The right half of a mains meter's case, which hangs on a 35 mm rail (EN 60715, 1 mm lips). Sizes in mm, from the rear face, the rail's middle and the seam.
- Case: 83 high, 26.5 wide, 50.4 deep; nose 44 high, to depth 65.4. The left half follows this joint.
- Rail: lip fronts at depth 5.4. The nose takes 50 N downwards.
- Latch: 22 wide, 4.2 thick, its rear 2.1 only 11 wide inside the case; top at height -15.5, slides down 2.2; on its front a wedge 0.7 thick, heights -18 to -16.7, for the lower rail lip; sprung knobs, radius 1, 4.4 off centre, height -20.1; side notches 1.6 deep, heights -35.5 to -31.3.
- Main board: 1.6 thick, component face 8.1 right; 3 mm holes at depths 10.5 and 45, height -34.5.
- Front board: 39.2 high, depths 58 to 59.6.
- Front plate: 24.4 x 41.5, back at 63.5; lugs 16 wide, above and below, catch at depth 62.05 and reach out to heights 19.7 and -19.7.
- Openings about depth 28.2: four above, 7.5 apart, 4 wide, from 5.7 right; four below, 7.2 apart, 4.6 wide, from 8.1 right.
- -20 to 45 °C; 100,000 yearly.

Mains inside calls for a flame-retardant plastic, so this is PC-ABS V0, injection moulded. The mould opens across the width, which keeps the walls about 13 mm deep and the draft small. Walls are 2 mm, the side 1.6 mm.

Leaning on the nose puts 50 x 60 / 35 = 86 N on the upper rail lip. The hook there has a slot tapering from 2.5 to 0.95 mm, which wedges the 1 mm lip tight. Flanks at 30° squeeze the latch's knobs and drive it back up, and a shoulder in its notch stops it at both ends.

Five hooks, 4 mm wide, close the case without screws; slides in the mould form the undersides of their barbs. Two hexagonal pegs, 2.7 mm across corners, pass through the board's 3 mm holes to locate it and then press into the other half. Cross-shaped posts of 1.25 mm ribs carry the board without thick lumps. A 0.95 mm lip covers the seam.

The model, in FreeCAD:

```python
"""Right shell.

X runs forward from the rear face, Y up from the rail's middle and Z to the left from the seam, so this half lies at minus Z.
The latch's own heights count from the underside of the case.
"""

import FreeCAD as App
import Part
from FreeCAD import Vector
from math import cos, radians, sin, tan

HEIGHT, WIDTH, DEPTH = 83, 26.5, 65.4
SHOULDER = 50.4
NOSE_H = 44  # for the cover window of DIN 43880
CORNER_R, EDGE_R, INSIDE_R = 3, 0.3, 0.6
WALL, SIDE_WALL, RIB = 2, 1.6, 1.25
DRAFT, RIB_DRAFT, PORT_DRAFT = 1, 0.5, 2.5
PLAY, RUNNING = 0.1, 0.2
SEAM = 0.1  # each shell stops this short of the middle
LAP_T, LAP_H = 0.95, 1.5
FLOOR = WIDTH / 2 - SIDE_WALL
RAIL_H, RAIL_D = 35.4, 5.4
HOOK_REACH, HOOK_ROOT, HOOK_MOUTH = 2.3, 0.95, 2.5  # the taper wedges the 1 mm lip against the floor
SNAP_W, SNAP_T, SNAP_L = 4, 1.3, 8.6
TOP_SNAPS_AT, NOSE_SNAP_AT, REAR_SNAP_AT = (7, 45.6), 53, -16.5
BARB = 0.7
BARB_L = 1.6
CORNER_PEGS = [(10.5, -34.5), (45, -34.5)]
CORNER_PEG_D = 2.7
CORNER_PEG_L = 5
LATCH_W, LATCH_T, SPINE_W, SPINE_T = 22, 4.2, 11, 2.4
CATCH = 2.2
CATCH_BAR = 2.6
LATCH_TRAVEL, RUNNER = 2.2, 0.3
LATCH_TOP = (HEIGHT - RAIL_H) / 2 + CATCH
LEG_OUT = 4.5
WAIST = 11.5
KNOB_R, KNOB_X, KNOB_AT = 1, 4.4, 21.4
FLANK = 30
PRELOAD = 0.4  # KNOB_X is as moulded; the flanks spring the latch's knobs in this far, with 2.7 N each, and 4.2 N on the rail
STOP_AT, STOP_H, STOP_W = 6, 2, 1.6
WEDGE_ROOM = LATCH_TOP - CATCH_BAR - LATCH_TRAVEL - RUNNING
PLATE_W, PLATE_H, PLATE_T, PLATE_R = 24.4, 41.5, 1.6, 2
PLATE_BACK = DEPTH - 0.3 - PLATE_T
LUG_W = 16
NOSE_RIB = 1.2
NOSE_IN = NOSE_H / 2 - WALL
BOARD_T, BOARD_PLAY = 1.6, 0.25
BOARD_X = 8.1  # the main board's component face, right of the seam
PANEL_FACE = PLATE_BACK - 3.9
PANEL_BACK = PANEL_FACE - BOARD_T
POST_W = 3.6
POSTS = [(10, 34.9, 1), (45.4, 34.9, SHOULDER - 1), (*CORNER_PEGS[0], RAIL_D), (*CORNER_PEGS[1], SHOULDER - 1)]  # depth, height, wall
PORT_AT = 28.2  # depth of the middle of both rows
POLES = 4
POLE_PITCH = 7.5
ENTRY_W, ENTRY_FROM = 4, 2.4  # wire entries, above the board
WINDOWS, WINDOW_PITCH = 4, 7.2
WINDOW_W = 4.6


def row(middle, pitch, count):
    return [middle + (k - (count - 1) / 2) * pitch for k in range(count)]


def location(x, y, angle=0):
    return App.Placement(Vector(x, y, 0), App.Rotation(Vector(0, 0, 1), angle))


POLE_DEPTHS = row(PORT_AT, POLE_PITCH, POLES)
WINDOW_DEPTHS = row(PORT_AT, WINDOW_PITCH, WINDOWS)
REAR_SNAP = location(RAIL_D + WALL, REAR_SNAP_AT, 90)
TOP_SNAPS = [location(depth, HEIGHT / 2 - WALL - PLAY) for depth in TOP_SNAPS_AT]
NOSE_SNAPS = [location(NOSE_SNAP_AT, NOSE_IN - PLAY), location(NOSE_SNAP_AT, PLAY - NOSE_IN, 180)]


def outline(*corners):
    return [Vector(x, y, 0) for x, y in corners]


def span(x0, x1, y0, y1):
    return outline((x0, y0), (x1, y0), (x1, y1), (x0, y1))


def inset(corners, distance):
    """The corners of a profile with all its sides moved inwards."""
    after = corners[1:] + corners[:1]
    turn = 1 if sum(a.cross(b).z for a, b in zip(corners, after)) > 0 else -1
    normals = [Vector(a.y - b.y, b.x - a.x, 0).normalize() * turn for a, b in zip(corners, after)]
    before = normals[-1:] + normals[:-1]
    return [c + (m + n) * (distance / (1 + m.dot(n))) for c, m, n in zip(corners, before, normals)]


def face(corners):
    return Part.Face(Part.makePolygon([*corners, corners[0]]))


def drafted(profile, start, end, angle=RIB_DRAFT):
    """A profile extruded from one level to another; it narrows on the way."""
    root = [p + Vector(0, 0, start) for p in profile]
    tip = [p + Vector(0, 0, end) for p in inset(profile, abs(end - start) * tan(radians(angle)))]
    sides = zip(root, root[1:] + root[:1], tip[1:] + tip[:1], tip)
    return Part.Solid(Part.Shell([face(corners) for corners in (root, tip, *sides)]))


def rounded_block(rear, front, height, width, radius, angle=DRAFT, edge=0):
    """One side's half of a block with rounded lengthwise corners."""
    block = drafted(span(rear, front, -height / 2, height / 2), -SEAM, -width / 2, angle)
    block = block.makeFillet(radius, [e for e in block.Edges
                                      if e.CenterOfMass.z < -width / 2 + 0.01 and abs(e.CenterOfMass.y) > 1])
    if edge:
        ends = sorted(block.Faces, key=lambda f: f.CenterOfMass.x)
        block = block.makeFillet(edge, [e for end in (ends[0], ends[-1]) for e in end.Edges
                                        if e.CenterOfMass.z < -SEAM - 0.01])
    return block


def flank_x(height):
    """Half width of the cam track where the latch's knobs ride."""
    return KNOB_X + KNOB_R / cos(radians(FLANK)) - PRELOAD + (height - KNOB_AT) * tan(radians(FLANK))


def shell_hollow(corner=0):
    channel_wall, rail_wall = LATCH_T + RUNNING + WALL, RAIL_D + WALL
    low, high = WEDGE_ROOM - WALL - HEIGHT / 2, RAIL_H / 2 + WALL
    body = rounded_block(WALL, SHOULDER - WALL, HEIGHT - 2 * WALL, 2 * FLOOR, CORNER_R - WALL, edge=corner)
    nose = rounded_block(SHOULDER / 2, DEPTH + WALL, 2 * NOSE_IN, 2 * FLOOR, CORNER_R - WALL)
    foot = outline((0, -HEIGHT / 2), (channel_wall, -HEIGHT / 2), (channel_wall, low), (rail_wall, low), (rail_wall, high), (0, high))
    hollow = body.fuse(nose).removeSplitter()
    return hollow.cut(drafted(foot, 0, -FLOOR, -RIB_DRAFT)).removeSplitter()


def shell_form():
    """The solid outside: body, nose, and the rail recess under the fixed hook."""
    rail = RAIL_H / 2
    body = rounded_block(0, SHOULDER, HEIGHT, WIDTH, CORNER_R, edge=EDGE_R)
    nose = rounded_block(SHOULDER / 2, DEPTH, NOSE_H, WIDTH, CORNER_R, edge=EDGE_R)
    recess = outline((-1, -rail), (RAIL_D, -rail), (RAIL_D, rail), (RAIL_D - HOOK_ROOT, rail),
                     (RAIL_D - HOOK_MOUTH, rail - HOOK_REACH), (-1, rail - HOOK_REACH))
    form = body.fuse(nose).removeSplitter()
    return form.cut(drafted(recess, 0, -WIDTH / 2, -RIB_DRAFT)).removeSplitter()


def plate_seat():
    return rounded_block(PLATE_BACK - PLAY, DEPTH + 1, PLATE_H + 2 * RUNNING, PLATE_W + 2 * PLAY, PLATE_R + PLAY, RIB_DRAFT)


def shell_ports():
    """The socket windows below and the wire entries above."""
    ports = []
    for depths, width, low, up in ((WINDOW_DEPTHS, WINDOW_W, 0, -1), (POLE_DEPTHS, ENTRY_W, ENTRY_FROM, 1)):
        window = span(-width / 2, width / 2, up * (HEIGHT / 2 - 2 * WALL), up * (HEIGHT / 2 + 1))
        window = drafted(window, low - BOARD_X, LAP_H, -PORT_DRAFT)
        ports += [window.translated(Vector(depth, 0, 0)) for depth in depths]
    return ports


def latch_way():
    """The latch's channel with its stop and room for the wedge, and the cam track that opens it to the rear."""
    base, wall = -HEIGHT / 2, -(LATCH_W / 2 + RUNNING)
    guide, bump, crest, top = SPINE_W / 2 + RUNNING, LEG_OUT, KNOB_AT - LATCH_TRAVEL - 0.6, KNOB_AT + KNOB_R
    track = [(-1, 0), (-1, guide), (WAIST, guide), (WAIST + 1.3, bump), (WAIST + 2.2, bump), (WAIST + 2.8, guide),
             (crest, flank_x(crest)), (top, flank_x(top)), (LATCH_TOP, guide), (LATCH_TOP, 0)]
    channel = drafted(span(SPINE_T - RUNNER - RUNNING, LATCH_T + RUNNING, base - 1, base + LATCH_TOP), 0, wall)
    wedge = drafted(span(LATCH_T, RAIL_D - RUNNING, base + WEDGE_ROOM, base + LATCH_TOP), 0, wall)
    stop = Part.makeBox(RAIL_D, STOP_H, STOP_W, Vector(0, base + STOP_AT, wall))
    cam = face([Vector(-1, base + h, -x) for h, x in track]).extrude(Vector(SPINE_T + 1, 0, 0))
    way = channel.fuse(wedge).removeSplitter()
    return way.cut(stop).fuse(cam).removeSplitter()


def half_shell():
    """The right shell without its hooks and pegs."""
    shell = shell_form().cut(shell_hollow(INSIDE_R)).removeSplitter()
    # lap joint: a lip on the right shell, a rebate in the left
    rim = max(shell_hollow().Faces, key=lambda f: f.CenterOfMass.z)
    mouth = outline(*[(v.X, v.Y) for v in rim.OuterWire.OrderedVertexes])
    front_gap = span(PLATE_BACK - PLAY, 2 * DEPTH, -NOSE_H, NOSE_H)
    lip, inside, gap = [drafted(profile, -SEAM, LAP_H - SEAM, 0) for profile in (inset(mouth, -LAP_T), mouth, front_gap)]
    shell = shell.fuse(lip.cut([inside, gap])).removeSplitter()
    # ribs in the nose: slots for the plate's lugs and the front board
    ribs = [(PLATE_BACK - PLAY, LAP_H), (PANEL_FACE + BOARD_PLAY + RIB, LUG_W / 2 + 2 * RUNNING), (PANEL_BACK, LAP_H)]
    shell = shell.multiFuse([drafted(span(front - RIB, front, up * (NOSE_IN - NOSE_RIB), up * (NOSE_IN + 0.5)), -FLOOR, -end)
                             for front, end in ribs for up in (1, -1)]).removeSplitter()
    shell = shell.cut([plate_seat(), latch_way(), *shell_ports()]).removeSplitter()
    # cross-shaped posts, tied to the walls, carry the main board; those of the left half keep it there
    seat = -BOARD_X - BOARD_T
    cross = drafted(span(-RIB / 2, RIB / 2, -POST_W / 2, POST_W / 2), -FLOOR, seat)
    cross = cross.fuse(drafted(span(-POST_W / 2, POST_W / 2, -RIB / 2, RIB / 2), -FLOOR, seat)).removeSplitter()
    posts = [cross.translated(Vector(depth, h, 0)) for depth, h, _ in POSTS]
    ties = [drafted(span(depth, wall, h - RIB / 2, h + RIB / 2), -FLOOR, seat) for depth, h, wall in POSTS]
    return shell.multiFuse(posts + ties).removeSplitter()


reach = BARB - PLAY
barb = [(-BARB, 0), (reach, 0), (reach, 0.5), (-0.3, BARB_L), (-BARB, BARB_L)]
barb_w = SNAP_W - 0.6
hook = drafted(span(-SNAP_W / 2, SNAP_W / 2, -SNAP_T, LAP_T / 2), -FLOOR, LAP_H - SEAM)
hook = hook.multiFuse([
    drafted(span(-SNAP_W / 2, SNAP_W / 2, -SNAP_T, 0), -FLOOR, SNAP_L + BARB_L),
    face([Vector(-barb_w / 2, y, SNAP_L + z) for y, z in barb]).extrude(Vector(barb_w, 0, 0)),
]).removeSplitter()

hexagon = outline(*[(CORNER_PEG_D / 2 * cos(radians(a)), CORNER_PEG_D / 2 * sin(radians(a))) for a in range(0, 360, 60)])
peg_top = CORNER_PEG_L - BOARD_X
peg = drafted(hexagon, -FLOOR, peg_top)
peg = peg.makeChamfer(0.4, [e for e in peg.Edges if e.CenterOfMass.z > peg_top - 0.01])

hooks = [hook.transformed(place.toMatrix()) for place in (REAR_SNAP, *TOP_SNAPS, *NOSE_SNAPS)]
pegs = [peg.translated(Vector(depth, h, 0)) for depth, h in CORNER_PEGS]
result = half_shell().multiFuse(hooks + pegs).removeSplitter()
Part.show(result)
```
